Our robot's upper shell comes as two 3 mm ABS halves that meet edge to edge in an upright plane, 0.18 mm apart. I need the piece that joins them from inside, so that the outside can be filled and painted as one surface. 100 a year.

Take the shell's lower rim as zero height. At the seam the inside is an arch: straight sides 468 mm apart up to 517 mm, then a half circle of radius 234. Away from the seam both halves narrow by 1 degree. A ring 8 mm high already fills the inside at the rim. Three cable clips a side, with 20 x 20 feet, must stick to your piece on the seam line at 70, 280 and 490 mm. Someone may pull one half away from the other with 200 N. It stays indoors, up to 35 °C.

The joint has almost no edge area of its own, so it needs a lap behind it. A strip 40 mm wide gives each half 20 mm. Along roughly 1,745 mm of arch that is about 35,000 mm2 a side, and 200 N in shear is far below 0.1 MPa.

ABS matches the shell, so it bonds with the same adhesive and grows at the same rate. The strip is laser cut flat from 2 mm sheet and bent hot over a form; a moulded hoop this size would need a large tool for 100 pieces.

The halves draw in by 0.35 mm over 20 mm, so the outer radius is 233.55, not 234. That leaves 0.1 mm for glue at the strip's edges and about 0.45 mm at the seam. The legs start 10 mm above the rim, 2 mm clear of the ring. The width also takes the 20 mm clip feet with 10 mm to spare each side.

The model, in build123d:

```python
"""Seam strip."""

import math
from build123d import *

def tan(degrees):
    return math.tan(math.radians(degrees))


BOND = 0.1  # glue line
HEIGHT = 1100
HALF_W = 237
WALL = 3
DRAFT = 1  # of the shell halves, away from the seam
SHELL_Z = 346
SHELL_H = HEIGHT - SHELL_Z
RING_T = 8
STRIP_W = 40
STRIP_T = 2


def arch(radius, top, bottom):
    with BuildSketch() as outline:
        with BuildLine():
            Polyline((-radius, top - radius), (-radius, bottom), (radius, bottom), (radius, top - radius))
            ThreePointArc((radius, top - radius), (0, top), (-radius, top - radius))
        make_face()
    return outline.sketch


STRIP_R = HALF_W - WALL - STRIP_W / 2 * tan(DRAFT) - BOND

top = SHELL_H - HALF_W + STRIP_R
with BuildPart() as strip:
    with BuildSketch(Plane.XZ):
        add(arch(STRIP_R, top, RING_T + 2))
        add(arch(STRIP_R - STRIP_T, top - STRIP_T, 0), mode=Mode.SUBTRACT)
    extrude(amount=STRIP_W / 2, both=True)

result = strip.part
```
